A wire feeder stands on the elbow of a welding robot, insulated from it. The part wanted here spreads its footing over a small machined pad.

Datum: above the elbow's axis, on the centreline; x forward, y to the left.
- Pad: about 78 × 84, with four M8 threads at x = 61 and 107, y = ±30.
- Four standoff insulators with M6 threads, 24 across, at x = −20 and 194, y = −9 and −45. They are screwed from below.
- A cable support, 24 wide, is bolted on top with four M6 at x = −88, −66, −44 and −22, all at y = 18.
- From x = 160 to 187 the forearm's flange and its screws turn 6 mm below the pad's level, and the tube in front of them 16 mm below. At x = 222 a peg on the tube, about 10 thick, swings up to 5 mm above that level.
- The feeder and its leads weigh 150 N, centred near x = 50, and move with the arm.
- Spatter and dust.
- 300 per year.

All the neighbours meet this part on two parallel planes, so a flat plate is enough. It also keeps clear of the forearm, whose flange turns 6 mm below. The heads of the front insulators' screws hang 6 mm under the plate, but in front of the flange, where the tube leaves them 10 mm. The plate ends at x = 205, 12 mm short of the peg, and must not grow forward into its path. I laser-cut it from 5 mm S235, break the long edges by 0.3 on the mill and zinc plate it.

The rear insulators carry about two thirds of the load, 100 N, 81 behind the nearest M8 holes. That is 8.1 N m. Across the plate at those holes, 104 wide less two of 9, it gives about 23 MPa. Steel this thick leaves ample room for the arm's jerks.

The plate is 305 long. In front it is 104 wide, to reach round the insulators and the pad's screws. Behind x = −42 only the cable support needs it, so there it narrows to 52. All corners have a 6 mm radius. The holes are 9 mm for M8 and 6.6 mm for M6.

The model, in build123d:

```python
"""Feeder plate."""

from typing import NamedTuple
from build123d import *

STOCK = 3  # machining stock on castings
LEAD_IN = 0.5
EDGE_BREAK, SCREW_HOLE_RIM = 0.3, 80  # cut edges that a hand meets are broken so far, if they are longer than a screw hole's rim
CLEAR = {3: 3.4, 4: 4.5, 5: 5.5, 6: 6.6, 8: 9, 10: 11, 12: 13.5, 16: 18}
UP = (0, 0, 1)
FAR = (0, 1, 0)
FRONT = (1, 0, 0)
BACK = (-1, 0, 0)


def face(normal, x=0, y=0, z=0):
    """The plane through a point that looks along one of the six ways; its own x is the piece's x, or y on ends."""
    return Plane((x, y, z), x_dir=FAR if normal in (FRONT, BACK) else FRONT, z_dir=normal)


def corners(w, h, x=0, y=0):
    return [(x + i * w / 2, y + j * h / 2) for i, j in ((1, 1), (-1, 1), (-1, -1), (1, -1))]


class Holes(NamedTuple):
    """Round features sunk into a face, from `over` above it to `depth` below.
    kind: through, sink (through, countersunk by its lead), tap (blind), tap through, ream (blind), spot (flat floor), bore (milled), seat (a fit, with a lead-in) or slot (from one place to the other)."""

    face: Plane
    at: list
    d: float
    depth: float
    kind: str = "through"
    over: float = 0
    lead: float = LEAD_IN


class Flat(NamedTuple):
    """A milled floor w x h with corners of radius r, centred on its face, cleared from `over` above it."""

    face: Plane
    w: float
    h: float
    r: float
    over: float = 2 * STOCK


FEEDER_PAD_Z = 199
FEEDER_PAD = Flat(face(UP, 84, 0, FEEDER_PAD_Z), 110, 110, 10.5)
FEEDER_PAD_TAPS = Holes(FEEDER_PAD.face, corners(46, 60), 8, 15, "tap")
FEEDER_PLATE_T = 5
FEEDER_PLATE = [(-100, -8), (-42, -8), (-42, -60), (205, -60), (205, 44), (-100, 44)]
INSULATORS = corners(214, 36, 87, -27)
SUPPORT_BOLTS = [(x, 18) for x in (-88, -66, -44, -22)]


def polygon(points, radius=0):
    with BuildSketch() as outline:
        Polygon(*(points if sum(a[0] * b[1] - a[1] * b[0] for a, b in zip(points, points[1:] + points[:1])) > 0 else points[::-1]), align=None)
        if radius:
            fillet(outline.vertices(), radius)
    return outline.sketch


def prism(outline, at, height, mode=Mode.ADD):
    return extrude(at * outline, height, dir=at.z_dir, mode=mode)


def break_edges(plate):
    """On both faces of a flat plate, screw holes aside."""
    chamfer([e for side in plate.faces().filter_by(Plane.XY) for w in side.wires() if w.length > SCREW_HOLE_RIM for e in w.edges()], EDGE_BREAK)


FEEDER_BOLTS = [(FEEDER_PAD.face.origin.X + x, y) for x, y in FEEDER_PAD_TAPS.at]


def feeder_plate_outline():
    with BuildSketch() as outline:
        add(polygon(FEEDER_PLATE, 6))
        with Locations(*FEEDER_BOLTS):
            Circle(CLEAR[8] / 2, mode=Mode.SUBTRACT)
        with Locations(*INSULATORS, *SUPPORT_BOLTS):
            Circle(CLEAR[6] / 2, mode=Mode.SUBTRACT)
    return outline.sketch


with BuildPart() as plate:
    break_edges(prism(feeder_plate_outline(), Plane.XY, FEEDER_PLATE_T))

result = plate.part
```
